When a robot drives up to its dock, two sprung pins, 3 mm across, must each find a contact face on its nose and pass 4 A. The pins are 46 mm apart, side by side. From the ideal spot, the robot may stop 15 mm to either side and 4 mm high or low.

Both faces sit in one shallow pocket, on a plastic wall 2.4 mm thick with holes 14 mm to each side of each spot. The lead arrives behind the wall on an M3 ring terminal. Docking happens several times a day, in dry rooms that are cleaned with damp cloths. 1,000 a year.

The pins' error asks for a face of at least 33 x 11 mm. It is made 40 x 12 mm, and with the neighbour 46 mm away this still leaves a gap of 6 mm between the two poles.

Brass C260, 1.5 mm thick, conducts well and is stiff enough to stay flat. Nickel keeps the surface from tarnishing under damp cloths and rubbing pins. The blank is laser-cut, with 2 mm corners.

Two M3 studs are pressed into drilled 3 mm holes, 28 mm apart, flush with the face so that a pin slides over them. They pass through the wall, hold the plate against twisting, and one of them takes the ring terminal. Beside a stud the section is 9 x 1.5 mm, so 4 A means 0.3 A/mm² and no noticeable heat.

The part in CadQuery (millimetres):

```python
"""Charging contact. Its two studs are pressed in flush with its face; the outer one takes the lead."""

import cadquery as cq

CONTACT = (12, 40, 1.5)
CONTACT_STUDS = 28
STUD_D = 3
SIDES = (-1, 1)  # inner stud, outer stud

CONTACT_HOLES = [(0, side * CONTACT_STUDS / 2) for side in SIDES]

result = (
    cq.Workplane("XY")
    .box(*CONTACT, centered=(True, True, False))
    .edges("|Z")
    .fillet(2)
    .faces(">Z")
    .workplane(origin=(0, 0, CONTACT[2]))
    .pushPoints(CONTACT_HOLES)
    .hole(STUD_D)
)
```
